Body of a cross axis, 772 mm between its end plates. Datum: middle of the underside.

A ball rail 12 mm wide and 756 mm long, with M3 holes every 25 mm, lies with its centre 30 mm to the front and its base 52 mm up; it must be held straight. Between rail and rear side runs a motor clamp 43 mm wide on the centre line, down to 15 mm above the underside. End plates need M5 threads at (±31, 36) and (±27.5, 13.5) and 3 mm dowels at (±27, 25), as (across, up). Hold-down lips, 3.5 mm thick and 2.5 mm deep, enter both sides 5 mm up. Accessories use M4 slot nuts.

Width is limited to 75 mm. The axis rests near x = ±375 and carries two heads of 3.9 kg; sag must stay below 0.05 mm. We need 25 a year, and two more axes in the product, 502 mm each, can use the same section.

A deep, open channel is needed over the whole length, with the rail on one wall. With the other two axes that makes 44 m of section a year. Milled from solid 75 x 54 mm bar, about half the metal would become chips, so I have it extruded in aluminium 6063 and sawn.

The walls are 15 mm thick and leave 45 mm between them, 1 mm clear of the motor clamp on each side. The floor is 14 mm thick, 1 mm below it. The section has about 0.55 x 10⁶ mm⁴. With both heads at mid-span it sags 77 x 750³ / (48 x 70,000 x 0.55 x 10⁶) = 0.02 mm.

An extruded surface is not straight enough for a rail. The front wall is therefore milled down 2 mm, which leaves a shoulder 1.5 mm wide to push the rail against. Grooves for the lips and T-slots for the nuts come with the extrusion. The ends are milled, tapped and reamed for the plates.

CAD program (CadQuery, mm):

```python
"""X profile."""

import cadquery as cq

PITCH = {2: 0.4, 2.5: 0.45, 3: 0.5, 4: 0.7, 5: 0.8, 6: 1, 8: 1.25, 10: 1.5}
LEAD_IN = 0.4
SLIP_D = {2: 2.02, 3: 3.02, 4: 4.03, 6: 6.1}
AXIS_W, WALL_W, WALL_H, FLOOR_H, CHANNEL_R = 75, 15, 54, 14, 4
RAIL_Z, RAIL_END = 52, 8  # the rail lies in a rebate of its wall, against the shoulder, and ends 8 mm short of each end of the profile
GROOVE_Z, GROOVE_H, GROOVE_DEEP = 5, 4, 3
SLOT_Z, SLOT_OPEN, SLOT_LIP, SLOT_W, SLOT_DEEP = 18, 6, 2, 10, 5.5  # T-slot for M4 slot nuts
PLATE_SCREWS = [(side * y, z) for side in (-1, 1) for y, z in ((31, 36), (27.5, 13.5))]
PLATE_DOWELS = [(side * 27, 25) for side in (-1, 1)]
MGN12 = dict(name="MGN12H", w=12, h=8, pitch=25, sunk=4.5, block_w=27, block_l=45.4, high=13, under=3, screws=(20, 20), thread=3.5)
RAIL_Y = (AXIS_W - WALL_W) / 2
RAIL_SHOULDER = -RAIL_Y - MGN12["w"] / 2
X_PROFILE_L = 772
X_RAIL_L = X_PROFILE_L - 2 * RAIL_END
SIDES = (-1, 1)


def seat(body, plane, points, d, depth):
    """A fitted bore with its lead-in."""
    return body.copyWorkplane(cq.Workplane(plane)).pushPoints(points).cskHole(d, d + 2 * LEAD_IN, 90, depth)


def tap(body, plane, points, m, depth):
    """A blind thread; its core hole goes on for two pitches."""
    return (
        body.copyWorkplane(cq.Workplane(plane))
        .pushPoints(points)
        .cboreHole(m - PITCH[m], m, depth, depth + 2 * PITCH[m])
    )


def rail_holes(guide, length):
    count = int((length - guide["pitch"] / 2) // guide["pitch"]) + 1
    return [(k - (count - 1) / 2) * guide["pitch"] for k in range(count)]


def bar(length, w, h, y, z):
    """A bar along x, centred on y, standing on z."""
    return cq.Workplane("XY", origin=(0, y, z)).box(length, w, h, centered=(True, True, False))


def profile_blank(length):
    edge = AXIS_W / 2
    body = bar(length, AXIS_W, WALL_H, 0, 0)
    body = body.cut(bar(length, AXIS_W - 2 * WALL_W, WALL_H, 0, FLOOR_H).edges("|X").fillet(CHANNEL_R))
    body = body.cut(bar(length, WALL_W, WALL_H, RAIL_SHOULDER + WALL_W / 2, RAIL_Z))
    for side in SIDES:
        groove = bar(length, 2 * GROOVE_DEEP, GROOVE_H, side * edge, GROOVE_Z).edges("|X").fillet(0.4)
        opening = bar(length, 2 * SLOT_LIP + 1, SLOT_OPEN, side * edge, SLOT_Z - SLOT_OPEN / 2)
        slot = (
            bar(length, SLOT_DEEP - SLOT_LIP, SLOT_W, side * (edge - (SLOT_LIP + SLOT_DEEP) / 2), SLOT_Z - SLOT_W / 2)
            .edges("|X")
            .fillet(0.5)
        )
        body = body.cut(groove).cut(opening).cut(slot)
    return body


def profile(length, rail_l):
    part = profile_blank(length)
    rail_seat = cq.Plane((0, -RAIL_Y, RAIL_Z), (1, 0, 0), (0, 0, 1))
    part = tap(part, rail_seat, [(x, 0) for x in rail_holes(MGN12, rail_l)], 3, 7.5)
    for side in SIDES:
        end = cq.Plane((side * length / 2, 0, 0), (0, side, 0), (side, 0, 0))
        part = tap(part, end, PLATE_SCREWS, 5, 12)
        part = seat(part, end, PLATE_DOWELS, SLIP_D[3], 6)
    return part


result = profile(X_PROFILE_L, X_RAIL_L)
```
